- Joins a hydraulic cylinder's rod to a flat tool slide, pushing with up to 18.7 kN and drawing it back.
- Datum: the rod's shoulder, on its axis; x toward the slide, z up.
- Rod: M20 x 1.5, 28 mm long ahead of the shoulder. It must not work loose.
- Slide: tail at x = 40, top at z = -5, 20 thick. Tapped M8 at x = 53 and 78 for shoulder screws, 10 mm shoulder, 10 long, head 16 x 7.
- The rod may be 0.5 mm out of line either way, and no side load may reach its gland.
- Some slides rock, moving up or down by up to 1.15 mm here.
- On its stroke the part runs between rail lips 40 mm apart.
- 36 a year, fitted with hand tools.

Push and pull take separate paths. A step at x = 40 bears on the slide's tail over 36 x 13 mm, so the full push gives 40 MPa. A 50 mm tongue above the slide takes the two shoulder screws, which only draw it back.

With the slide as the brief gives it, the part misses the need for a gland free of side load. The step bears from z = -18 to -5, on average 11.5 mm below the rod's axis, so the full push bends the rod with 215 N m; gland and piston take that as about 2 kN each if they bear 100 mm apart. The miss stands until the slide changes, which it must before use. Its designer is asked for a raised pad from x = 90 to 110, 36 mm wide and with its top at z = 3.8, for the tongue's end to push on, and for a tail cut back to x = 41, to clear the step. The two must come together: with the tail cut back and no pad, the shoulder screws would take the full push.

The coupler fits the changed slide as it is. The tongue's underside lies at z = -3.8, so the push is then centred on the rod's axis, as the pull on the shoulder screws already is. The full push then gives 68 MPa on the pad, over 36 x 7.6 mm, and about 110 MPa in the tongue at its holes.

The tongue's holes are 11 mm round the 10 mm shoulders, which gives the 0.5 mm of float each way. It clears the slide by 1.2 mm, and the screw heads clear it by the same, so the slide can rock without bending the rod. The heads sit in 18 mm counterbores.

The body is 36 mm square, which leaves 2 mm on each side between the lips. C45 carries these stresses without hardening, and the part is milled from bar and tapped. The thread is 31 mm deep, so the rod's shoulder seats before its end does. An M6 set screw from below locks the rod through a brass tip that spares its thread.

CAD program (build123d, mm):

```python
"""Coupler. Along x from the rod's shoulder. The step pushes on the slide's tail; the shoulder screws draw it back."""

import math
from build123d import *

DRILL_POINT = 118
BASE_T = 20
SLIDE_T = 20
PLATE_T = 20
BAR = 36  # square
SOCKET_L = 40  # the end that takes the rod
SOCKET_TAPPED, SOCKET_DRILLED = 31, 34
SOCKET_SCREW_AT = 15  # a set screw locks the rod
SET_SCREW = 6
TONGUE_L = 50
TONGUE_HOLES = (13, 38)  # from the slide's tail
FLOAT = 0.5  # of each tool on its rod, each way, for a rod that is out of line
ROCK_ROOM = 1.2  # under the tongue and under the heads of its shoulder screws
SHOULDER_D, SHOULDER_L = 10, 10
TONGUE_COUNTERBORE = 18
SQUARE = 90
ROD_THREAD = 20
ROD_PITCH = 1.5
BED_Z = BASE_T + PLATE_T
AXIS_Z = BASE_T + SQUARE / 2
STEP_Z = BED_Z + SLIDE_T + ROCK_ROOM - AXIS_Z  # the underside of a coupler's tongue
TONGUE_HOLE = SHOULDER_D + 2 * FLOAT
TONGUE_SUNK = BAR / 2 - STEP_Z - SHOULDER_L + 2 * ROCK_ROOM
SOCKET_WALL = (BAR - ROD_THREAD) // 2
COUPLER_LOCK, NUT_LOCK = [Location((x, 0, 0), (turn, 0, 0)) * Pos(0, 0, ROD_THREAD / 2) for x, turn in ((SOCKET_SCREW_AT, 180), (0, -90))]
DOWN = (Align.CENTER, Align.CENTER, Align.MAX)


def turned(*points):
    """Half a section, as (radius, z), to revolve about z."""
    with BuildSketch(Plane.XZ) as half:
        with BuildLine():
            Polyline(*points, close=True)
        make_face()
    return half.sketch


def blind_hole(drill, drill_depth, d=None, depth=None):
    """A drilled hole with its point, along -z, tapped or reamed to d for the given depth."""
    point = drill / 2 / math.tan(math.radians(DRILL_POINT / 2))
    with BuildPart() as hole:
        revolve(turned((0, 0), (drill / 2, 0), (drill / 2, -drill_depth), (0, -drill_depth - point)), Axis.Z)
        if d:
            Cylinder(d / 2, depth, align=DOWN)
    return hole.part


with BuildPart() as coupler:
    with BuildSketch(Plane.YZ):
        Rectangle(BAR, BAR)
    extrude(amount=SOCKET_L + TONGUE_L)
    with Locations((SOCKET_L, 0, STEP_Z)):
        Box(TONGUE_L, BAR, BAR, align=(Align.MIN, Align.CENTER, Align.MAX), mode=Mode.SUBTRACT)
    with Locations(*[(SOCKET_L + at, 0, BAR / 2) for at in TONGUE_HOLES]):
        CounterBoreHole(TONGUE_HOLE / 2, TONGUE_COUNTERBORE / 2, TONGUE_SUNK)
    with Locations(Rot(0, -90, 0)):
        add(blind_hole(ROD_THREAD - ROD_PITCH, SOCKET_DRILLED, ROD_THREAD, SOCKET_TAPPED), mode=Mode.SUBTRACT)
    with Locations(COUPLER_LOCK):
        Cylinder(SET_SCREW / 2, 2 * SOCKET_WALL, mode=Mode.SUBTRACT)

result = coupler.part
```
